Please design the deck between the flight board and the battery of a small quadcopter. Datum: body centre on the shell joint, x left, y to the tail, z up.

The deck rests at z 0 on ribs about 10 mm to each side. The flight board's top is at z −1.8, with 1.4 mm tapping screws 5 mm long at (±7.4, −5.5) that also hold the board. Its motor plugs, at (±5.7, ±10.8), must not touch the battery.

The battery is 18 × 22 × 7.5 mm with its underside at z 1, and slides in from the tail. Its socket, 6 × 7 × 4.6, is centred at y −6, with side keys 0.7 × 1 × 3 at y −4.8. Allow 10 N for plugging and unplugging.

A hatch axle, 1.8 mm across, turns at y −8.5, z 9.1 and is lowered in from above. The upper shell comes down with it and closes over it at z 10.05. The hatch's hooks swing about it, 4.4 to 7.8 mm to each side of the middle and down to z 1.4. The tip of a 0.5 mm aerial wire ends at (−8.9, −15.4).

200,000 a year are needed.

Several jobs meet here, and one open-and-shut ABS moulding does them all. The floor is 1 mm thick. Rails 18.4 mm apart guide the battery, and their last 3 mm flare by 1 mm on each side to lead it in. Tabs over the rear motor plugs keep the battery off them.

Two cups reach down to the flight board, so the same screws clamp board and tray. They also sink the screw heads.

Two posts beside the socket end in 1.9 mm forks, open at the top for the axle. The socket's keys sit between these posts and two small lugs. Plugging in pushes on the broad posts. Unplugging loads the lugs, which are 1.2 mm square: at the plug's height, 5 N × 2.3 mm / 0.288 mm³ = 40 MPa. That is about where ABS yields, so the glue under the socket has to carry part of the load.

A short arm carries a 3 mm post with a hole for the aerial's tip.

The part in build123d (millimetres):

```python
"""Battery tray."""

import math
from build123d import *

WALL = 1.0
RIB_DRAFT = 0.6
PLAY = 0.12  # on each side of mouldings that go into each other
HINGE_Y, HINGE_Z = -8.5, 9.1  # the hatch's axle
AXLE_D, AXLE_PLAY = 1.8, 0.1
HOOK_X = (4.4, 5.7, 7.8)
HEAD_ROOM = 3.2
CUP_D = 5.2
BOARD_T = 0.8
BOARD_HOLE = 1.6
FLIGHT_SCREWS = ((7.4, -5.5), (-7.4, -5.5))
RECORDER_Z = -6.4
TRAY_W, TRAY_FRONT, TRAY_REAR = 21.2, -12, 18.3
RAIL_FRONT, RAIL_T, RAIL_H, RAIL_FLARE, TRAY_WINDOW = 0, 1.1, 2.6, (1, 3), (14, 15)
CRADLE_Y, CRADLE_T = (HINGE_Y - 2.4, HINGE_Y + 2.4), 1.2  # the tray's two posts under the hatch's axle
CELL = (18, 22, 7.5)
CELL_REAR = 21.5
CELL_CAP_L = 2
SOCKET = (6, 7, 4.6)  # its socket
SOCKET_KEY, SOCKET_KEY_Y = (0.7, 1, 3), 1.2
MOTOR_SOCKET, MOTOR_SOCKET_AT = (4.5, 4.2, 1.4), (5.7, 10.8)  # Molex Pico-EZmate, at each corner of the flight board
LINK_STACK = 3
AERIAL_POST = (-8.9, -15.4)
AERIAL_POST_D, AERIAL_POST_H, AERIAL_HOLE = 3, 3.2, 0.9
RECORDER_TOP = RECORDER_Z + BOARD_T
FLIGHT_Z = RECORDER_TOP + LINK_STACK
FLIGHT_TOP = FLIGHT_Z + BOARD_T
CELL_FRONT = CELL_REAR - CELL[1] - CELL_CAP_L
SOCKET_Y = CELL_FRONT - SOCKET[1] / 2
AXLE_ROOF = HINGE_Z + (AXLE_D + AXLE_PLAY) / 2


def slope(degrees):
    return math.tan(math.radians(degrees))


def prism(plane, points, width):
    """A polygon on a plane, drawn out equally to both sides."""
    with BuildPart() as part:
        with BuildSketch(plane):
            with BuildLine():
                Polyline(*points, close=True)
            make_face()
        extrude(amount=width / 2, both=True)
    return part.part


def turned(points):
    """A profile of radii and heights, revolved about z."""
    with BuildPart() as part:
        with BuildSketch(Plane.XZ):
            with BuildLine():
                Polyline(*points, close=True)
            make_face()
        revolve(axis=Axis.Z)
    return part.part


def post(d, z0, z1, draft=RIB_DRAFT):
    """A round post or core pin, d across at z0, that tapers toward z1."""
    return turned([(0, z0), (d / 2, z0), (d / 2 - abs(z1 - z0) * slope(draft), z1), (0, z1)])


def rails():
    """The two rails beside the cell, from above; their rear ends flare to lead it in."""
    x, (aside, length) = CELL[0] / 2 + 0.2, RAIL_FLARE
    inner = [(x, RAIL_FRONT), (x, TRAY_REAR - length), (x + aside, TRAY_REAR)]
    with BuildSketch() as sketch:
        Polygon(*[(u + RAIL_T, v) for u, v in inner], *inner[::-1], align=None)
        mirror(about=Plane.YZ)
    return sketch.sketch


def cradle():
    """Two posts beside the socket, in whose forks the hatch's axle lies; the upper shell closes the forks."""
    (front, rear), top, r = CRADLE_Y, AXLE_ROOF - 2 * PLAY, (AXLE_D + AXLE_PLAY) / 2
    x, lean = SOCKET[0] / 2 + PLAY, (top - WALL) * slope(RIB_DRAFT)
    foot = SOCKET_Y + SOCKET_KEY_Y - SOCKET_KEY[1] / 2 - PLAY
    with BuildPart() as part:
        with BuildSketch(Plane.YZ):
            Polygon((front - 0.2, WALL), (foot, WALL), (foot - 0.03, WALL + SOCKET_KEY[2]), (rear, top), (front, top), align=None)
            with Locations((HINGE_Y, HINGE_Z)):
                Circle(r, mode=Mode.SUBTRACT)
                Polygon((-r, 0), (r, 0), (r + 0.01, 0.35), (r + 0.45, 1), (-r - 0.45, 1), (-r - 0.01, 0.35), align=None, mode=Mode.SUBTRACT)
        extrude(amount=HOOK_X[0])
        add(prism(Plane.XZ, [(x, WALL), (x + CRADLE_T, WALL), (x + CRADLE_T - lean, top), (x + lean, top)], 40), mode=Mode.INTERSECT)
        mirror(about=Plane.YZ)
    return part.part


key_end = SOCKET_Y + SOCKET_KEY_Y + SOCKET_KEY[1] / 2 + PLAY
with BuildPart() as tray:
    with BuildSketch():
        with Locations((0, (TRAY_FRONT + TRAY_REAR) / 2)):
            RectangleRounded(TRAY_W, TRAY_REAR - TRAY_FRONT, 0.5)
        with Locations((0, TRAY_FRONT)):  # the front motors' plugs stay within reach
            with GridLocations(TRAY_W + 2 * HOOK_X[0] + 0.4, 1, 2, 1):
                RectangleRounded(TRAY_W, 2 * (FLIGHT_SCREWS[0][1] - CUP_D / 2 - 0.3 - TRAY_FRONT), 1, mode=Mode.SUBTRACT)
        with Locations((0, (RAIL_FRONT + TRAY_REAR) / 2 - 0.5)):  # cooling window
            RectangleRounded(*TRAY_WINDOW, 1, mode=Mode.SUBTRACT)
        with Locations(*[(sx * (MOTOR_SOCKET_AT[0] + 0.5), MOTOR_SOCKET_AT[1]) for sx in (1, -1)]):  # tabs keep the cell off the rear motors' plugs
            RectangleRounded(MOTOR_SOCKET[0] + 1, MOTOR_SOCKET[1], 1)
        add(rails())
        with Locations((AERIAL_POST[0], TRAY_FRONT)):  # arm for the aerial's post
            SlotCenterToCenter(2 * (TRAY_FRONT - AERIAL_POST[1]), AERIAL_POST_D, rotation=90)
    extrude(amount=WALL)
    with BuildSketch(Plane.XY.offset(WALL)):
        add(rails())
    extrude(amount=RAIL_H, taper=RIB_DRAFT)
    add(cradle())
    with Locations((0, key_end, WALL)):  # the socket's keys lie between the posts and these two lugs
        with GridLocations(SOCKET[0] + 2 * PLAY + CRADLE_T, 1, 2, 1):
            Box(CRADLE_T, CRADLE_T, SOCKET_KEY[2], align=(Align.CENTER, Align.MIN, Align.MIN))
    with Locations(AERIAL_POST):  # the aerial's tip is tucked into this post
        add(post(AERIAL_POST_D, WALL, AERIAL_POST_H))
        add(post(AERIAL_HOLE + 0.1, AERIAL_POST_H, WALL), mode=Mode.SUBTRACT)
    with Locations(*FLIGHT_SCREWS):  # cups that sink the screw heads and bear on the flight board
        add(post(CUP_D, 0, FLIGHT_TOP, 1))
        add(turned([(0, 2), (HEAD_ROOM / 2 + 0.05, 2), (HEAD_ROOM / 2 - 0.05, FLIGHT_TOP + WALL), (BOARD_HOLE / 2, FLIGHT_TOP + WALL), (BOARD_HOLE / 2, -3), (0, -3)]), mode=Mode.SUBTRACT)

result = tray.part
```
